- Holds the two bearings of a robot's turning neck, and limits its swing.
- Datum: top of the plate that it stands on, on the neck's axis.
- Plate: 5 mm thick, 42.4 mm hole, 4.5 mm holes at (±19.4, ±19.4) for M4 x 12 screws from below. Flush screw heads lie at (0, ±26).
- Bearings: 6805, 25 x 37 x 7 mm. The shaft's shoulder bears on the upper one at z = 62, and a circlip holds the lower one at z = -2.
- A 4 mm pin in the shaft's flange, 23 mm from the axis, hangs down to z = 59. It must stop 48° to each side of the rear.
- Loads: 100 N down, 6 N m of tilt, 6 N m against the stop.
- Room: 92 mm across at the top. Dry, indoors. 20 a year.

Shoulder and circlip set the length at 64 mm. With a bearing at each end their centres are 57 mm apart, so 6 N m of tilt is 105 N on each.

The housing is turned from aluminium bar. Both seats, spigot and flange are cut in one chucking, so they share one axis. The seats are 12 µm under 37 mm for a light press. Between them the bore narrows to 34 mm, which gives each outer ring a shoulder.

A 42 mm spigot, 2 mm long, centres it in the plate. The 64 mm flange is 8 mm thick and tapped M4.

At the top a 56 mm collar makes room for the stop: an arc slot 5 mm wide and 4.5 mm deep at 23 mm radius. It leaves 2 mm of wall to the bearing's seat. The pin reaches 3 mm into it and presses with 6 N m / 23 mm = 261 N, about 22 MPa.

The part in FreeCAD (millimetres):

```python
"""Bearing housing. Here z = 0 is the spigot's foot, 2 mm below the top of the plate, and +Y is the rear."""

import math
import FreeCAD as App
import Part
from FreeCAD import Vector

PAN_RANGE = 45
OVERRUN = 3  # the stops lie this far beyond the limits
PLATE_Z = 290
PLATE_T = 5
BEARING_6805 = (25, 37, 7, 28.8)
HOUSING_TOP, HOUSING_D, HOUSING_WAIST, HOUSING_FLANGE_D, HOUSING_FLANGE_T = 357, 46, 34, 64, 8
HOUSING_PCD, SPIGOT_D, SPIGOT_H, COLLAR_D, COLLAR_H = 55, 42, 2, 56, 10
LEAD_IN = 0.5  # chamfer on turned ends and seats
SEAT_UNDER = 0.012
STOP_R, STOP_SLOT_W, STOP_SLOT_DEEP, STOP_PIN_D = 23, 5, 4.5, 4  # pin in an arc slot
SIDES = (1, -1)


def sin(degrees):
    return math.sin(math.radians(degrees))


def grid(dx, dy):
    return [(sx * dx / 2, sy * dy / 2) for sx in SIDES for sy in SIDES]


def turned(angle, x, y, z):
    """The point (x, y, z), turned about the Z axis."""
    return App.Rotation(Vector(0, 0, 1), angle).multVec(Vector(x, y, z))


PLATE_TOP = PLATE_Z + PLATE_T
HOUSING_FOOT = PLATE_TOP - SPIGOT_H
STOP_SWING = PAN_RANGE + OVERRUN - math.degrees((STOP_SLOT_W - STOP_PIN_D) / 2 / STOP_R)
HOUSING_SCREWS = grid(*[HOUSING_PCD * sin(45)] * 2)

seat, width = BEARING_6805[1] - SEAT_UNDER, BEARING_6805[2]
long, flange = HOUSING_TOP - HOUSING_FOOT, SPIGOT_H + HOUSING_FLANGE_T

# Half section as (radius, height), with the lead-in chamfers drawn in
profile = [
    (seat / 2 + LEAD_IN, 0),
    (SPIGOT_D / 2 - LEAD_IN, 0),
    (SPIGOT_D / 2, LEAD_IN),
    (SPIGOT_D / 2, SPIGOT_H),
    (HOUSING_FLANGE_D / 2 - LEAD_IN, SPIGOT_H),
    (HOUSING_FLANGE_D / 2, SPIGOT_H + LEAD_IN),
    (HOUSING_FLANGE_D / 2, flange - LEAD_IN),
    (HOUSING_FLANGE_D / 2 - LEAD_IN, flange),
    (HOUSING_D / 2, flange),
    (HOUSING_D / 2, long - COLLAR_H),
    (COLLAR_D / 2, long - COLLAR_H),
    (COLLAR_D / 2, long - LEAD_IN),
    (COLLAR_D / 2 - LEAD_IN, long),
    (seat / 2 + LEAD_IN, long),
    (seat / 2, long - LEAD_IN),
    (seat / 2, long - width),
    (HOUSING_WAIST / 2, long - width),
    (HOUSING_WAIST / 2, width),
    (seat / 2, width),
    (seat / 2, LEAD_IN),
]
points = [Vector(r, 0, z) for r, z in profile]
section = Part.Face(Part.makePolygon(points + points[:1]))
housing = section.revolve(Vector(0, 0, 0), Vector(0, 0, 1), 360)

screws = [Part.makeCylinder(2, flange, Vector(x, y, 0)) for x, y in HOUSING_SCREWS]  # M4

# Arc slot for the stop pin, with round ends
start, end = 90 - STOP_SWING, 90 + STOP_SWING
inner, outer = STOP_R - STOP_SLOT_W / 2, STOP_R + STOP_SLOT_W / 2
swing = Part.Wire([
    Part.Arc(turned(start, outer, 0, long), turned(90, outer, 0, long), turned(end, outer, 0, long)).toShape(),
    Part.Arc(turned(end, outer, 0, long), turned(end, STOP_R, STOP_SLOT_W / 2, long), turned(end, inner, 0, long)).toShape(),
    Part.Arc(turned(end, inner, 0, long), turned(90, inner, 0, long), turned(start, inner, 0, long)).toShape(),
    Part.Arc(turned(start, inner, 0, long), turned(start, STOP_R, -STOP_SLOT_W / 2, long), turned(start, outer, 0, long)).toShape(),
])
slot = Part.Face(swing).extrude(Vector(0, 0, -STOP_SLOT_DEEP))

housing = housing.cut(screws + [slot])

result = housing
Part.show(result)
```
